This part closes one end of a winch drum and anchors the tail of its 5 mm wire rope. It sits on a 25 mm hub against the shoulder of a 28 mm barrel, and turns with it. Taking that shoulder as datum, a frame wall stands 12 mm outward. A parallel 12 mm shaft runs 85 mm from the drum's axis.

The tail goes out through the part, round the hub and back in. On the outside it is clamped by a keeper on two M5 clinch studs, which stand on one radius, 22 and 48 mm from the axis. The tail pulls with about 1.3 kN. Up to 8 m of rope, in layers reaching 41 mm radius, must stay on the drum. 50,000 a year, used outdoors.

The tail and its clamp need depth outside the part, but the rim should stand close to the wall so that rope can't slip between them. A dished disc does both. Its flat middle leaves 9.5 mm to the wall for rope and keeper. The rim flares outward by 7 mm, to about 2.6 mm from the wall, half the rope's thickness.

It is 2.5 mm S355 sheet, blanked with its holes, then dished and welded to the hub. All holes lie in the flat middle, so dishing doesn't distort them. The diameter of 144 mm leaves 31 mm above the neatly wound rope for loose turns, and clears the parallel shaft by 7 mm.

Two 17 mm holes, 32 mm from the axis and 90 degrees apart, let the rope pass at a slant. The keeper's 5 mm stud holes lie roughly opposite them, halfway along the tail's path. The centre hole is 25.2 mm.

The model, in CadQuery:

```python
"""Near flange."""

from math import atan2, cos, degrees, radians, sin, tan
import cadquery as cq


def polar(r, angle, centre=(0, 0)):
    return centre[0] + r * cos(radians(angle)), centre[1] + r * sin(radians(angle))


NEAR_D = 144
FLANGE_T = 2.5
FLANGE_BEND_R = 6
DISH = 7
DISH_D = 110
HUB_HOLE = 25.2
ROPE_HOLE_D, ROPE_HOLE_R, ROPE_HOLE_ANGLES = 17, 32, (62, 152)
FLANGE_MID = FLANGE_T / 2
KEEPER_R = 35
KEEPER_ANGLE = 290
KEEPER_SPAN = 26
STUD_D = 5
STUD_R = [KEEPER_R + side * KEEPER_SPAN / 2 for side in (-1, 1)]

# The dish rises by DISH from DISH_D to just outside the rim
SLOPE = degrees(atan2(DISH, NEAR_D / 2 + 0.5 - DISH_D / 2))
RIM_MID = FLANGE_MID + (NEAR_D - DISH_D) / 2 * tan(radians(SLOPE))
RIM_HALF = FLANGE_MID / cos(radians(SLOPE))

# Both faces of the bend share one centre
BEND_OUTER_R = FLANGE_BEND_R + FLANGE_T
BEND_CENTRE = (
    DISH_D / 2 - (FLANGE_BEND_R + FLANGE_MID) * tan(radians(SLOPE / 2)),
    BEND_OUTER_R,
)

result = (
    cq.Workplane("XZ")
    .moveTo(HUB_HOLE / 2, 0)
    .lineTo(BEND_CENTRE[0], 0)
    .threePointArc(
        polar(BEND_OUTER_R, SLOPE / 2 - 90, BEND_CENTRE),
        polar(BEND_OUTER_R, SLOPE - 90, BEND_CENTRE),
    )
    .lineTo(NEAR_D / 2, RIM_MID - RIM_HALF)
    .lineTo(NEAR_D / 2, RIM_MID + RIM_HALF)  # trimmed along the axis
    .lineTo(*polar(FLANGE_BEND_R, SLOPE - 90, BEND_CENTRE))
    .threePointArc(
        polar(FLANGE_BEND_R, SLOPE / 2 - 90, BEND_CENTRE),
        (BEND_CENTRE[0], FLANGE_T),
    )
    .lineTo(HUB_HOLE / 2, FLANGE_T)
    .close()
    .revolve(360, (0, 0, 0), (0, 1, 0))
    .copyWorkplane(cq.Workplane("XY"))
    .pushPoints([polar(ROPE_HOLE_R, a) for a in ROPE_HOLE_ANGLES])
    .circle(ROPE_HOLE_D / 2)
    .cutThruAll()
    .copyWorkplane(cq.Workplane("XY"))
    .pushPoints([polar(r, KEEPER_ANGLE) for r in STUD_R])
    .circle(STUD_D / 2)
    .cutThruAll()
)
```
